The lower joint of a book rack's linkage moves up and down a slotted plate. This pin joins the links there and carries the bush that runs in the slot.

Stacked from the back are two painted links, each 1.33 mm thick over the paint with 5.38 mm holes, and a 1 mm washer of 5.3 mm bore between them. At the rack's ends a 2.3 mm spacer replaces one link and the washer. Next comes the bush, 3.6 mm long with a 4.8 mm bore. Last is a steel washer, 3.8 x 9.5 x 0.8 mm, which keeps the bush in the slot.

Links and bush must turn freely, and the links must not be able to pinch the bush. The steel washer must stay tight on the pin. Side load is up to 20 N. We need 240,000 a year, ready to assemble without adjustment.

Three jobs along one axis call for three diameters, stepping down toward the front so that everything drops on from one side.

The links turn on a 5.2 mm shoulder, 3.72 mm long for a 3.66 mm painted stack. The bush turns on a 4.7 mm journal, 3.8 mm long, which leaves it 0.2 mm of end play. The shoulder overlaps the bush's bore by 0.2 mm all round, so the bush cannot be pushed back onto the links.

The steel washer sits on the journal's end, on a ledge 0.45 mm wide. A 3.7 mm tail passes through it and is rolled out to 5.8 mm, which clamps the washer but not the bush.

The pin is cold headed from C10C steel with a hollow tail, so that it rolls over easily, and is brass plated. A head 9.5 mm across and 1.5 mm thick holds the links at the back.

CAD program (FreeCAD, mm):

```python
"""Slide rivet."""

import FreeCAD as App
import Part
from FreeCAD import Vector

LINK_T = 1.21
SPACER_T, SHIM_T = 2.3, 1
SLIDE_WASHER_T = 0.8
NECK_L = 1.3
PLAY = 0.1  # at each running face; the coat takes 0.06 of it
FRONT_Y = SPACER_T + 2 * PLAY
SEAT_Y = FRONT_Y + LINK_T  # the back of a front link
REAR_Y = SEAT_Y + SHIM_T + 2 * PLAY
BACK_Y = REAR_Y + LINK_T
HEAD_Y = BACK_Y + PLAY
NECK_Y = PLAY - NECK_L
HEAD_D, HEAD_H, HEAD_R = 9.5, 1.5, 0.4
SHOULDER_D, SHOULDER_R, JOURNAL_D, TAIL_D = 5.2, 0.2, 4.7, 3.7
HOLLOW_D, HOLLOW_CONE = 2.8, 0.6
CLINCH_D, CLINCH_H = 5.8, 0.6  # as wide as the tail rolls without splitting
SLIDE_RIVET = (HEAD_Y - FRONT_Y, SLIDE_WASHER_T, FRONT_Y - NECK_Y + PLAY)  # lengths of the shoulder, of what the tail grips, and of the journal for the bush


def rivet(shoulder, grip, journal=0):
    """A rivet as set, from under its head toward +z."""
    face = shoulder + journal + grip
    head = Part.makeCylinder(HEAD_D / 2, HEAD_H, Vector(0, 0, -HEAD_H))
    rims = [e for e in head.Edges if isinstance(e.Curve, Part.Circle)]
    head = head.makeFillet(HEAD_R, rims)

    body = head.fuse(Part.makeCylinder(SHOULDER_D / 2, shoulder))
    root = [
        e
        for e in body.Edges
        if isinstance(e.Curve, Part.Circle)
        and abs(e.Curve.Radius - SHOULDER_D / 2) < 1e-6
        and abs(e.Curve.Center.z) < 1e-6
    ]
    body = body.makeFillet(SHOULDER_R, root)
    body = body.fuse(Part.makeCylinder(JOURNAL_D / 2, shoulder + journal))
    body = body.fuse(Part.makeCylinder(TAIL_D / 2, face))

    hollow = Part.makeCone(0, HOLLOW_D / 2, HOLLOW_CONE, Vector(0, 0, face - HOLLOW_CONE))

    inner = Vector(HOLLOW_D / 2, 0, face)
    crest = Vector((HOLLOW_D + CLINCH_D) / 4, 0, face + CLINCH_H)
    outer = Vector(CLINCH_D / 2, 0, face)
    profile = Part.Wire([
        Part.Arc(inner, crest, outer).toShape(),
        Part.LineSegment(outer, inner).toShape(),
    ])
    roll = Part.Face(profile).revolve(Vector(0, 0, 0), Vector(0, 0, 1), 360)
    return body.cut(hollow).fuse(roll).removeSplitter()


result = rivet(*SLIDE_RIVET)
Part.show(result)
```
